Between the base plate of a take-out robot and the plate under its beam stands a column, 400 mm from plate face to plate face and welded to both. The plates are steel, 20 mm thick; the lower one leaves an area of 185 mm in x by 255 mm in y free between its screw heads, and the upper one 170 by 220 mm. The beam runs along y and carries its load up to 1.55 m to one side, so the column takes a bending moment of up to 3.5 kN m along y, 1.2 kN m along x, and 1.7 kN m of twist when the arm accelerates. Tilt matters more than strength, since it is magnified at the beam's end. Volume: 250 a year, for indoor use.

Bending in two directions together with twist calls for a closed section. Steel box section in S235 gives that with two saw cuts and welds directly to the plates.

I choose 160 × 200 mm with an 8 mm wall and put the 200 mm side along y, where the moment is three times as large. The second moment of area that way is about 30 million mm⁴. The column tilts by ML/EI = 3.5 kN m × 0.4 m / 6.4 MN m² = 0.0002 rad, which is about 0.3 mm at the load, 1.55 m out.

The bending stress is 3.5 kN m / 303 cm³ = 12 MPa, so stiffness sets the size. The piece weighs about 17 kg. It has no holes: all screws are in the plates.

The model, in build123d:

```python
"""Riser."""

from build123d import *

RISER_W, RISER_L, RISER_WALL, RISER_R, RISER_H = 160, 200, 8, 16, 400  # the riser stands on the robot's base plate


def pad(length, width, radius, z0, z1, mode=Mode.ADD):
    with BuildSketch() as shape:
        RectangleRounded(length, width, radius)
    slab(shape.sketch, Plane.XY, z0, z1, mode)


def slab(shape, plane, start, end, mode=Mode.ADD):
    """Extrudes a flat shape on that plane, between two levels along its normal."""
    extrude(plane.offset(start) * shape, amount=end - start, dir=plane.z_dir, mode=mode)


with BuildPart() as riser:
    pad(RISER_W, RISER_L, RISER_R, -RISER_H, 0)
    pad(RISER_W - 2 * RISER_WALL, RISER_L - 2 * RISER_WALL, RISER_R - RISER_WALL, -RISER_H, 0, Mode.SUBTRACT)

result = riser.part
```
